- Needed: 600 a year, two on each pallet truck.
- Job: fill the space between a sprung castor and the frame, so that the castor rides at the middle of its spring travel.
- Above it: a flat frame face, 135.9 mm over the floor, with four M8 threads on a 60 x 80 rectangle.
- Below it: the castor's top plate, 85 x 100 and 3 thick, with the same hole pattern; its upper face belongs 128 mm over the floor.
- Spring rate 40 N/mm, so height errors change the wheel's load.
- Load: 2.9 kN of compression when the castor reaches its bump stop, and the clamping of four M8 screws.
- Dry warehouse floor, some dust and scuffing.

The gap is 7.94 mm, which is a stock plate thickness, so the shim needs no machining on its faces: it is laser-cut from S235. An error of 0.1 mm would change the castor's load by only 4 N.

The outline is 86 x 106, 13 mm beyond the hole centres on every side. That backs the whole of the castor's plate. The corners are rounded to R10, so that nothing sharp sticks out beside the wheel. Four 9 mm holes clear the M8 screws, which find their thread in the frame above.

I have it zinc plated, 8 µm thick. A coat of paint would be much thicker and softer, and could settle under the clamped screws.

The model, in build123d:

```python
"""Castor shim. z = 0 is its lower face, 128 mm over the floor."""

from build123d import *

T8 = 7.94
SIDES = (1, -1)  # right, left
PASS = {3: 3.4, 4: 4.5, 5: 5.5, 6: 6.6, 8: 9, 10: 11}  # clearance holes
CASTOR_HOLES = (60, 80)
LIDAR_TOP = 1800


def grid_of(across, along, centre=(0, 0)):
    return [(centre[0] + i * across / 2, centre[1] + j * along / 2) for i in SIDES for j in SIDES]


def holes(plane, spots, diameter, depth=None):
    """Holes into the piece being built: right through, or so deep under the plane."""
    with Locations(plane), Locations(*spots):
        if depth:
            Cylinder(diameter / 2, depth, align=(Align.CENTER, Align.CENTER, Align.MAX), mode=Mode.SUBTRACT)
        else:
            Hole(diameter / 2, LIDAR_TOP)


with BuildPart() as shim:
    with BuildSketch():
        RectangleRounded(CASTOR_HOLES[0] + 26, CASTOR_HOLES[1] + 26, 10)
    extrude(amount=T8)
    holes(Plane.XY, grid_of(*CASTOR_HOLES), PASS[8])

result = shim.part
```
